Each pivot of a tabletop arm linkage needs a plain bearing between a flat aluminium bar and a clamped stainless journal. The bar has a reamed 9.5 mm hole, and its plate is nominally 6.35 mm thick but may be 8% over. The journal is 7.45 mm in diameter, with an 18 mm flange below and a 9.5 mm screw head above, 8.01 mm apart. The bar must touch neither of them. Movement is slow and by hand, with grease. When a patient leans on the arm, one pivot may see a tilting moment of 5.3 N m. With nine pivots in a machine, 180 pieces are needed a year.

Tilt is the hard load, so the bush needs a wide foot as well as a bore. An 18 mm flange, 1 mm thick, matches the journal's flange. Between its rim and the edge of the screw head the lever is about 13.5 mm, so 5.3 N m becomes roughly 400 N.

The total height is 7.95 mm. That leaves 0.06 mm of end play in the 8.01 mm space. With 6.95 mm above the flange, even a plate of 6.86 mm stays below the bush's top.

Phosphor bronze runs well on stainless steel with grease. The body is 9.53 mm for a light press into the bar, and the bore is 7.5 mm, which leaves a wall of 1 mm. Pressing closes the bore slightly and uses part of its 0.05 mm clearance. The piece is turned from bar, with the bore reamed in the same chucking so that it stands square to the flange.

The part in CadQuery (millimetres):

```python
"""Bar bush."""

import cadquery as cq

BAR_T = 6.35
JOURNAL_D = 7.5
BUSH_D = 9.5
FLANGE_D = 18
BUSH_FLANGE = 1
BUSH_PROUD = 0.6
BUSH_H = BUSH_FLANGE + BAR_T + BUSH_PROUD
PRESS = 0.03
BUSH_FIT_D = BUSH_D + PRESS
PIVOT_CHAMFER = 0.3


def flanged(outside, flange, height):
    """The outline of a bush or journal, from its top down to the rim of its flange."""
    return [(outside / 2 - PIVOT_CHAMFER, height), (outside / 2, height - PIVOT_CHAMFER), (outside / 2, flange), (FLANGE_D / 2, flange)]


profile = [*flanged(BUSH_FIT_D, BUSH_FLANGE, BUSH_H), (FLANGE_D / 2, 0), (JOURNAL_D / 2, 0), (JOURNAL_D / 2, BUSH_H)]

result = cq.Workplane("XZ").polyline(profile).close().revolve(360, (0, 0, 0), (0, 1, 0))
```
